The plastic hood on top of a delivery cart is fitted last, and its tail must be held down at the rear. Design the piece that ties it to the steel switch panel. People will try to lift the cart by that tail, so allow 200 N upward.

Take the panel's inner face as y 0, rearward positive, and the line of its screws as z 0. The panel is 3 thick and ends at z 12. Two M5 screws pass through it from the rear at x ±120; nobody can reach behind. A 3 mm cover lies against the panel's rear face and ends at z 25.

The hood's ABS tail hangs outside that cover. Its inner face is at y 18.5 at z 43 and leans forward by 25.7 degrees as it rises; it is flat up to z 70. No screw may show on the hood. 300 a year.

With no visible screw allowed, the piece is bonded to the hood and screwed to the panel. I fold it from 2 mm mild steel, laser-cut and zinc plated.

It starts flat against the panel's inner face and rises to z 27, 2 mm above the cover. It then slants out over the cover's edge and turns back up along the hood's slope to z 67. That last face is the bond. It is 264 mm wide and about 24 mm high, so 200 N spreads over some 6,200 mm² and the average stress is only 0.03 N/mm². Peel at its edge is still to be tested.

The pull acts up to 19 mm from the panel, and only the two screws take its moment. If no more than 24 mm of sheet works at each, less its hole, the section modulus is 2 x 17.6 x 2² / 6 = 23.5 mm³, and 200 x 19 / 23.5 = 162 N/mm². Mild steel yields at 235, so 2 mm holds.

Two 6.4 mm holes take pressed-in M5 nuts, because the screws come from the rear and nobody can hold a nut inside.

The model, in FreeCAD:

```python
"""Hood tab. Bonded inside the hood's tail; it reaches in over the rear cover and is screwed to the switch panel.

Drawn from the cart's own origin: the brief's y 0 is y 366 here, and its z 0 is z 1015.
"""

import math
import FreeCAD as App
import Part
from FreeCAD import Vector

WALL, HOOD_WALL = 3, 3.4  # formed ABS covers
REAR = 372
REAR_TOP = 1040
TOP_Z = 1078
TOP_RISE = 3.7
SHOULDER = 22
TOP_REAR = 368
TAPE = 0.1
HOOD_SCREWS = ((120, 1015), (-120, 1015))
HOOD_TAB = (264, 1058, 1082)
CLINCH_HOLE = {4: 5.4, 5: 6.4, 6: 8.7}
SHEET = 2
STAND_T = 3


def tan(degrees):
    return math.tan(math.radians(degrees))


def sin(degrees):
    return math.sin(math.radians(degrees))


def cos(degrees):
    return math.cos(math.radians(degrees))


def near(shapes, point):
    return min(shapes, key=lambda s: (s.CenterOfMass - point).Length)


def inset_line(points, inset):
    """An open line of straight runs, moved to its left by inset."""
    ways = [(b - a).normalize() for a, b in zip(points, points[1:])]
    lefts = [Vector(0, -w.z, w.y) for w in ways]
    return [p + (a + b) * (inset / (1 + a.dot(b))) for p, a, b in zip(points, [lefts[0], *lefts], [*lefts, lefts[-1]])]


def folded(points, thickness, width):
    """Sheet that lies to the left of the line through (y, z) points, bent at a radius of one thickness, and half its width to each side of x 0."""
    points = [Vector(0, y, z) for y, z in points]
    other = inset_line(points, thickness)
    outline = Part.makePolygon([*points, *reversed(other), points[0]])
    outline.translate(Vector(-width / 2, 0, 0))
    strip = Part.Face(outline).extrude(Vector(width, 0, 0))
    for k in range(1, len(points) - 1):
        a, b, c = points[k - 1:k + 2]
        outer, inner = (points[k], other[k]) if (b - a).cross(c - b).x > 0 else (other[k], points[k])
        strip = strip.makeFillet(thickness, [near(strip.Edges, inner)])
        strip = strip.makeFillet(2 * thickness, [near(strip.Edges, outer)])
    return strip


def drills(d, places, depth=8):
    """Holes that go depth into the work from each place on the rear."""
    return [Part.makeCylinder(d / 2, depth + 1, place - Vector(0, depth, 0), Vector(0, 1, 0)) for place in places]


def hood_tail(z):
    """The (y, z) of a point just inside the hood's sloping tail."""
    lean = SHOULDER + TOP_RISE
    y0, z0 = TOP_REAR * cos(TOP_RISE), TOP_Z + TOP_REAR * sin(TOP_RISE)
    return y0 + (z0 - z) * tan(lean) - (HOOD_WALL + TAPE) / cos(lean), z


def on_rear(x, z, depth=0):
    return Vector(x, REAR - depth, z)


(width, foot, top), y, z = HOOD_TAB, REAR - WALL - STAND_T, HOOD_SCREWS[0][1]
tab = folded([(y, z - 12), (y, REAR_TOP + 2), hood_tail(foot), hood_tail(top)], SHEET, width)
tab = tab.cut(drills(CLINCH_HOLE[5], [on_rear(x, z, WALL + STAND_T) for x, z in HOOD_SCREWS], 3))

result = tab
Part.show(result)
```
